- Wheel body for a robot car built by pupils. It joins a rubber tyre to a gear motor's shaft, and must go on and off by hand.
- Datum: the tyre's middle plane on the wheel's axis; plus is outward, mm.
- Shaft: 5.4 across with two flats 3.7 apart, ending at -10. The motor's boss reaches -18.6.
- Two bolt heads on the motor, 5.6 across and centred 22.3 from the axis, reach -13.6.
- Tyre: 27 wide, with two beads that seat on a diameter of 52, between shoulders 23.8 apart and 55 across. Two slots in the beads, 3 wide and opposite each other, take the drive.
- Load: 4.6 N on the wheel and 0.08 N m at motor stall.
- Needed: 6,000 a year, for dry rooms.

At 6,000 a year, with a grooved seat outside and a flatted hole inside, this is an injection moulding in ABS. The seat lies between two lips, so the mould needs two slides there.

The barrel is 26 mm wide, with a 47.2 mm bore behind the 52 mm seat. Two ribs, 3 mm wide and 1.1 mm high, drive the tyre. Five spokes, hollow behind with 1.5 mm walls, keep the sections thin.

The hub is 8.6 mm across and starts at -17.5, which is 1.1 mm clear of the motor's boss and takes 7.5 mm of shaft. A plain press fit over that length would be hard to pull off by hand. So the hole has 0.1 mm of play all round and six small ribs that guide the shaft, and these are crushed, by 0.1 mm each, only over the last 1.8 mm. I estimate 55 N to fit or remove it, to be tested.

The barrel's inner face stops 0.6 mm short of the bolt heads, and a 1 mm chamfer gives them more room.

CAD program (CadQuery, mm):

```python
"""Rim."""

import math
import cadquery as cq

GEARBOX_T = 18.8
SHAFT_D, SHAFT_FLAT, SHAFT_OUT = 5.4, 3.7, 9
RIM_D, RIM_W, RIM_SEAT_D, RIM_BORE_D, LIP_T = 55, 26, 52, 47.2, 1.1
KEY_W, KEY_H = 3, 1.1  # two ribs on the seat drive the tyre
SPOKES, SPOKE_FRONT, SPOKE_BACK, SPOKE_WALL = 5, 11, 5, 1.5
WINDOW_APEX, WINDOW_ANGLE, WINDOW_R = 9.2, 43, 6.5
LEDGE_D, LEDGE_Z = 43.5, 7  # ring behind the spokes' ends
DISH_D, DISH_Z, CAP_D, CAP_Z = 17, 7.5, 9.5, 10.3
HUB_D, HUB_END, HUB_PLAY = 8.6, -17.5, 0.1
RIB_R, RIB_CRUSH, RIB_PITCH = 0.5, 0.1, 2.2  # six ribs in the hub are crushed by the shaft, 0.2 across each pair
RIB_GRIP, RIB_RAMP = 1.8, 0.6  # they are crushed only at their far end and guide before it: about 55 N puts a wheel on or takes it off
TRACK = 136
WAIST = 52
TAB_T = 3
GEARBOX_Y = WAIST - TAB_T - GEARBOX_T  # inner face
SIDES = (-1, 1)


def both_sides(points):
    return [(x, side * y) for x, y in points for side in SIDES]


def spoke_windows(apex):
    """Five rounded vees; they lean toward the hub as they rise, which drafts their sides."""
    reach, half = RIM_D / 2 - apex, math.tan(math.radians(WINDOW_ANGLE))
    vee = (
        cq.Sketch()
        .polygon([(apex, 0), (apex + reach, -reach * half), (apex + reach, reach * half), (apex, 0)])
        .vertices("<X")
        .fillet(WINDOW_R)
        .reset()
        .faces()
        .val()
        .moved(cq.Location((0, 0, SPOKE_BACK - 1)))
    )
    window = cq.Solid.extrudeLinear(vee, cq.Vector(-0.03, 0, 1) * (RIM_W / 2))
    return cq.Workplane().newObject(
        [window.moved(cq.Location((0, 0, 0), (0, 0, 1), (k + 0.5) * 360 / SPOKES)) for k in range(SPOKES)]
    )


lip, seat, bore, ledge, face = RIM_D / 2, RIM_SEAT_D / 2, RIM_BORE_D / 2, LEDGE_D / 2, RIM_W / 2
shaft_end = GEARBOX_Y + GEARBOX_T + SHAFT_OUT - TRACK / 2

pockets = (  # the spokes are hollow behind
    cq.Workplane("XZ")
    .polyline([(DISH_D / 2 + 1.8, SPOKE_BACK), (bore - 0.5, SPOKE_BACK), (bore - 0.8, SPOKE_FRONT - 2.8), (DISH_D / 2 + 1.9, SPOKE_FRONT - 2)])
    .close()
    .revolve(360, (0, 0, 0), (0, 1, 0))
    .cut(spoke_windows(WINDOW_APEX - SPOKE_WALL / math.sin(math.radians(WINDOW_ANGLE))))
)

disc = (  # spoke disc with its dish, cap and hub
    cq.Sketch()
    .polygon([
        (0, HUB_END), (HUB_D / 2, HUB_END), (HUB_D / 2 + 0.25, SPOKE_BACK), (bore + 1.5, SPOKE_BACK), (bore + 1.5, SPOKE_FRONT - 1), (DISH_D / 2 + 0.3, SPOKE_FRONT),
        (DISH_D / 2 - 0.6, DISH_Z), (CAP_D / 2 + 0.1, DISH_Z), (CAP_D / 2, CAP_Z), (0, CAP_Z), (0, HUB_END),
    ])
    .vertices(cq.selectors.BoxSelector((1, 0, -1), (DISH_D, RIM_W, 1)))
    .fillet(0.6)
    .reset()
)
rim = cq.Workplane("XZ").placeSketch(disc).revolve(360, (0, 0, 0), (0, 1, 0)).cut(spoke_windows(WINDOW_APEX))
rim = (
    rim.faces("%CONE")
    .filter(lambda f: f.Center().z > SPOKE_FRONT - 1)
    .edges()
    .filter(lambda e: e.geomType() not in ("CIRCLE", "LINE"))
    .fillet(0.7)
)

barrel = (  # with a lip at each face
    cq.Sketch()
    .polygon([
        (ledge, SPOKE_BACK), (bore, SPOKE_BACK), (bore + 0.5, -face), (lip, -face), (lip, LIP_T - face), (seat, LIP_T + 0.3 - face), (seat, face - LIP_T - 0.3), (lip, face - LIP_T),
        (lip, face), (bore + 0.5, face), (bore - 0.1, LEDGE_Z + 0.4), (ledge + 0.05, LEDGE_Z), (ledge, SPOKE_BACK),
    ])
    .vertices(cq.selectors.NearestToPointSelector((bore + 0.5, face, 0)))
    .fillet(1.6)
    .reset()
    .vertices(cq.selectors.BoxSelector((bore - 0.2, 0, -1), (bore + 0.1, LEDGE_Z + 1, 1)))
    .fillet(0.8)
    .reset()
    .vertices(cq.selectors.NearestToPointSelector((bore + 0.5, -face, 0)))
    .chamfer(1)  # clears the heads of the motor's bolts
    .reset()
)
rim = rim.union(cq.Workplane("XZ").placeSketch(barrel).revolve(360, (0, 0, 0), (0, 1, 0)))
rim = rim.union(cq.Workplane().pushPoints([(-seat, 0), (seat, 0)]).box(2 * KEY_H, KEY_W, RIM_W - LIP_T))
rim = rim.cut(pockets)

nut = cq.Solid.makeCone(0.9, 0.8, 1.2)  # mock wheel nuts
rim = rim.union(
    cq.Workplane("XY", origin=(0, 0, DISH_Z))
    .polarArray(6.5, 180 / SPOKES, 360, SPOKES)
    .eachpoint(lambda loc: nut.moved(loc))
)

# takes the TT motor's 5.4 shaft with 3.7 flats
shaft = (
    cq.Workplane("XY", origin=(0, 0, HUB_END))
    .circle(SHAFT_D / 2 + HUB_PLAY)
    .extrude(shaft_end - HUB_END)
    .intersect(
        cq.Workplane("XY", origin=(0, 0, HUB_END))
        .rect(SHAFT_FLAT + 2 * HUB_PLAY, HUB_D)
        .extrude(shaft_end - HUB_END)
    )
)
rim = rim.cut(shaft)
rim = rim.faces("<Z").edges().filter(lambda e: e.BoundingBox().xmax < SHAFT_D / 2).chamfer(0.4)

on_flat, on_round = SHAFT_FLAT / 2 - RIB_CRUSH + RIB_R, SHAFT_D / 2 - RIB_CRUSH + RIB_R
rib = (
    cq.Workplane("XZ")
    .moveTo(0, HUB_END + 0.5)
    .lineTo(RIB_R / 2, HUB_END + 0.5)
    .lineTo(RIB_R - RIB_CRUSH, HUB_END + 1.4)  # lead-in
    .lineTo(RIB_R - RIB_CRUSH, shaft_end - RIB_GRIP - RIB_RAMP)
    .lineTo(RIB_R, shaft_end - RIB_GRIP)
    .lineTo(RIB_R, shaft_end)
    .lineTo(0, shaft_end)
    .close()
    .revolve(360, (0, 0, 0), (0, 1, 0))
    .val()
)
rim = rim.union(
    cq.Workplane()
    .pushPoints(both_sides([(-on_flat, RIB_PITCH / 2), (on_flat, RIB_PITCH / 2), (0, on_round)]))
    .eachpoint(lambda loc: rib.moved(loc))
)
rim = rim.cut(cq.Workplane(obj=cq.Solid.makeCone(1.7, 1.5, CAP_Z - 2 - shaft_end, cq.Vector(0, 0, shaft_end))))

result = rim
```
